Subject: the fixed shaft on which a mower's lift crank swings.

It spans two 6 mm side plates, 896 mm apart between their inner faces, through 20.3 mm holes. The crank is a tube with a bronze bush at each end. The bushes have 20.1 mm bore and occupy 421 to 446 mm from the machine's centre. The crank must turn on the shaft, and the shaft must not turn in the plates, or it would wear their holes. The left plate's hole has a notch on each side for this, 24.6 mm over both and 4.3 mm high. A shim 1.5 mm thick lies on each plate's outer face.

Each bush loads the shaft with up to 2 kN. It has to come out sideways for service, after years of wet grass. Two per machine, 800 a year.

The loads sit close to the plates: 17.5 mm from the middle of a bush to the middle of its plate. Bending is 2,000 × 17.5 = 35 N m, which is 45 MPa in a solid 20 mm rod. Bright C45 bar therefore needs only its ends machined, and is zinc-plated against rust.

The rod is 921 mm long. Outside each shim a groove, 19 mm in diameter and 1.3 mm wide, takes a circlip with 0.2 mm of play. With the right-hand circlip off, the rod pushes out to the left.

A 4 mm cross hole lies 450.4 mm from the centre, within the left plate's thickness. A pin through it rests in the two notches and stops rotation. The bending has almost died out there, so the hole costs no useful strength. Both ends have 1 mm chamfers to lead them through the bushes.

The model, in CadQuery:

```python
"""Pivot rod."""

import cadquery as cq

HALF, SIDE_T = 454, 6
INNER = HALF - SIDE_T
SHIM = (20.2, 28, 1.5)  # DIN 988, on both sides of each side plate; thinner or thicker ones suit the frame as welded
ROD_D, ROD_OUT, ROD_GROOVE = 20, HALF + 6.5, (19, HALF + SHIM[2] + 0.2, 1.3)  # groove for a DIN 471 circlip
ROD_PIN, ROD_PIN_Y = (4, 24), INNER + 2.4  # keeps the rod from turning in the left side plate


def pivot_rod_end():
    (d, start, width), r = ROD_GROOVE, ROD_D / 2
    return [(r - 1, ROD_OUT), (r, ROD_OUT - 1), (r, start + width), (d / 2, start + width), (d / 2, start), (r, start)]


half = [(0, ROD_OUT), *pivot_rod_end()]
rod = (
    cq.Workplane("XZ")
    .polyline(half + [(r, -z) for r, z in half[::-1]])
    .close()
    .revolve(360, (0, 0), (0, 1))
)
pin_hole = cq.Workplane("YZ").center(0, ROD_PIN_Y).circle(ROD_PIN[0] / 2).extrude(ROD_D, both=True)

result = rod.cut(pin_hole)
```
